A robot's waist turns 180° either way, so its end stop must step aside when the turret passes. This part is the lever that does so.

Datum: the lever's pivot, 480 mm from the waist axis, with Y toward that axis. It turns on a fixed sleeve, 39.9 mm across, whose length will follow your thickness, up to 45 mm. Two posts, 56 mm across, stand at X ±111, Y 126; the lever must come to rest on either of them 23° off centre.

A dog under the turret travels on a 300 mm radius about the waist axis, outside a neck of 260 mm radius. It wears a polyurethane ring 70 mm across, which starts 12 mm above the lever's seat. It pushes the lever against a post with up to 150 kN in a crash. Coming round from the other side, it must push the lever over without wedging. Indoor dust, hardly any grease. 150 a year.

The post stands 155 mm along the lever and the dog presses no further out than 188 mm. The pivot therefore takes (188 − 155)/155, a fifth of the force, or 32 kN.

That bends the lever at the post with 32 kN × 155 mm = 5.0 kN m. The lever is 40 mm thick and about 51 wide there, so it sees some 290 MPa. This is close to the yield of C45 and is accepted for a crash only.

The sides taper from a hub of 36 mm radius to a nose 46 mm wide, and meet the posts at 23°. The tip is 215 mm out, 5 mm clear of the neck. It is a point of about 80° with 5 mm corners: the ring, coming from the other side, meets a sloping face and turns the lever over.

The outline is cut from plate by plasma, as only the pivot needs accuracy. That is bored to 40 mm, and tumbling takes off the burrs.

The model, in CadQuery:

```python
"""Swing stop."""

import math
import cadquery as cq

LEAD = 0.8  # lead-in chamfer of seats and shaft ends

SWING_L = 188
SWING_HUB_R = 36
SWING_NOSE_HALF = 23
SWING_T = 40
SWING_BORE = 40
SWING_TIP, SWING_EDGE = 210, 5
SWING_LINE = [(0, 0, SWING_HUB_R), (SWING_NOSE_HALF - SWING_EDGE, SWING_L, SWING_EDGE), (0, SWING_TIP, SWING_EDGE),
              (SWING_EDGE - SWING_NOSE_HALF, SWING_L, SWING_EDGE)]


def outline(circles):
    """A closed wire of arcs of the given circles and the tangents between them."""
    runs = []
    for (ax, ay, ra), (bx, by, rb) in zip(circles, circles[1:] + circles[:1]):
        dx, dy = bx - ax, by - ay
        way = math.atan2(dy, dx) + math.asin((ra - rb) / math.hypot(dx, dy))
        out_x, out_y = math.sin(way), -math.cos(way)
        runs.append(((ax + out_x * ra, ay + out_y * ra), (bx + out_x * rb, by + out_y * rb)))
    wire = cq.Workplane("XY").moveTo(*runs[0][0])
    for (start, end), following in zip(runs, runs[1:] + runs[:1]):
        wire = wire.lineTo(*end).tangentArcPoint(following[0], relative=False)
    return wire.close()


lever = (
    outline(SWING_LINE)
    .extrude(SWING_T)
    .faces(">Z")
    .workplane(origin=(0, 0, 0))
    .hole(SWING_BORE)
    .faces(">Z")
    .edges(cq.selectors.RadiusNthSelector(1))  # the bore, between the nose's arcs and the hub
    .chamfer(LEAD)
)

result = lever
```
